Needed: 15,000 a year of the middle pinion in a servo's greased gear train, turning at about 800 rpm with 0.34 N·m at stall. It runs between two flanged brass bushes, each 1.9 mm long with a bore of 1.988 mm once pressed in; their facing flanges are 4.3 mm apart, and the lower one's face is the datum. A hollow steel wheel brings the drive and is to be fixed on the pinion by its 1.5 mm thick roof, between 0.15 and 1.65 mm; its hole can be cut to suit. The pinion drives a wheel of 36 teeth (module 0.4, 20°, shift −0.2) at 9.15 mm centres, with teeth from 1.9 to 4.15 mm and 0.08 mm of backlash shared equally. The hollow wheel hangs well below its fixing, so the pair must not tilt.

Nine teeth of module 0.4, shifted by +0.6, fit the centres. At 1.8 mm pitch radius they take 0.34 N·m / 1.8 mm = 190 N. Their roots are only 3.08 mm across: a hole for a 2 mm pin would leave about 0.5 mm of metal under teeth 0.8 mm deep. So teeth and shaft are one piece, turned from stainless 420 bar, hobbed and hardened.

A journal at each end, 1.96 mm across and 1.9 mm long, uses nearly the full length of its bush with about 0.03 mm of play, and holds the wheel upright. The lowest 1.6 mm of the teeth is ground down to 3.6 mm as a stub for the wheel's roof. It is 0.1 mm longer than the roof, so that the stub's end takes the thrust. The 2.6 mm of full teeth above cover the driven wheel's whole width, and the 4.2 mm body leaves 0.05 mm of end play at each bush.

The model, in OpenSCAD:

```openscad
// Pinion 2, the middle one. z = 0 is the stub's lower end, 0.05 mm above the face of the lower bush's flange, and z runs up.

$fn = 96;

MODULE = 0.4;
COUNT = 9;
SHIFT = 0.6;
TOPPED = 0.2;
BACKLASH = 0.08;
PRESSURE_ANGLE = 20;
LEAD_IN = 0.2;
BUSH_FLANGE = [5, 0.2];
SECOND_BUSH = [2, 1.7];
SHAFT_D = SECOND_BUSH[0] - 0.04;
SHAFT_L = SECOND_BUSH[1] + BUSH_FLANGE[1];
THRUST = 0.1;
PINION_W = 2.6;
DRUM_ROOF = 1.5;
STUB_L = DRUM_ROOF + THRUST;

ARC_STEPS = 10;
eps = 0.01;

function polar(r, angle) = r * [cos(angle), sin(angle)];

function involute(angle) = tan(angle) * 180 / PI - angle;

// Points of the arc from a through b to c
function arc(a, b, c) =
    let (
        u = b - a,
        v = c - a,
        centre = a + [v.y * (u * u) - u.y * (v * v), u.x * (v * v) - v.x * (u * u)] / (2 * cross(u, v)),
        from = a - centre,
        to = c - centre,
        start = atan2(from.y, from.x),
        sweep = atan2(cross(from, to), from * to)
    )
    [for (i = [0 : ARC_STEPS]) centre + polar(norm(from), start + sweep * i / ARC_STEPS)];

pitch = MODULE * COUNT / 2;
base = pitch * cos(PRESSURE_ANGLE);
root = MODULE * (COUNT / 2 - 1.25 + SHIFT);
tip = MODULE * (COUNT / 2 + 1 + SHIFT - TOPPED);

// Half the tooth's angle at radius r; below the base circle the flank is radial
half = (MODULE * (PI / 2 + 2 * SHIFT * tan(PRESSURE_ANGLE)) - BACKLASH / 2) / (2 * pitch) * 180 / PI
    + involute(PRESSURE_ANGLE);
function half_angle(r) = half - involute(acos(min(base / r, 1)));

// One tooth's outline, from root to root, centred on the given angle
function tooth(angle) =
    let (
        middle = (base + tip) / 2,
        rise = [for (r = [base, middle, tip]) polar(r, angle - half_angle(r))],
        fall = [for (r = [tip, middle, base]) polar(r, angle + half_angle(r))]
    )
    concat(
        [polar(root, angle - half)],
        arc(rise[0], rise[1], rise[2]),
        [for (i = [1 : ARC_STEPS - 1]) polar(tip, angle + half_angle(tip) * (2 * i / ARC_STEPS - 1))],
        arc(fall[0], fall[1], fall[2]),
        [polar(root, angle + half)]
    );

// A gear's outline, with a tooth on +x.
module toothed() {
    polygon([for (k = [0 : COUNT - 1]) each tooth(k * 360 / COUNT)]);
}

length = PINION_W + STUB_L;
stub = pitch;
outside = tip + 1;

module shaft() {
    r = SHAFT_D / 2;
    rotate_extrude()
        polygon([
            [0, -SHAFT_L],
            [r - LEAD_IN, -SHAFT_L],
            [r, -SHAFT_L + LEAD_IN],
            [r, length + SHAFT_L - LEAD_IN],
            [r - LEAD_IN, length + SHAFT_L],
            [0, length + SHAFT_L]
        ]);
}

union() {
    difference() {
        linear_extrude(length)
            toothed();
        rotate_extrude()
            polygon([
                [stub - LEAD_IN / 2, -eps],
                [outside, -eps],
                [outside, STUB_L],
                [stub, STUB_L],
                [stub, LEAD_IN],
                [stub - LEAD_IN / 2, 0]
            ]);
    }
    shaft();
}
```
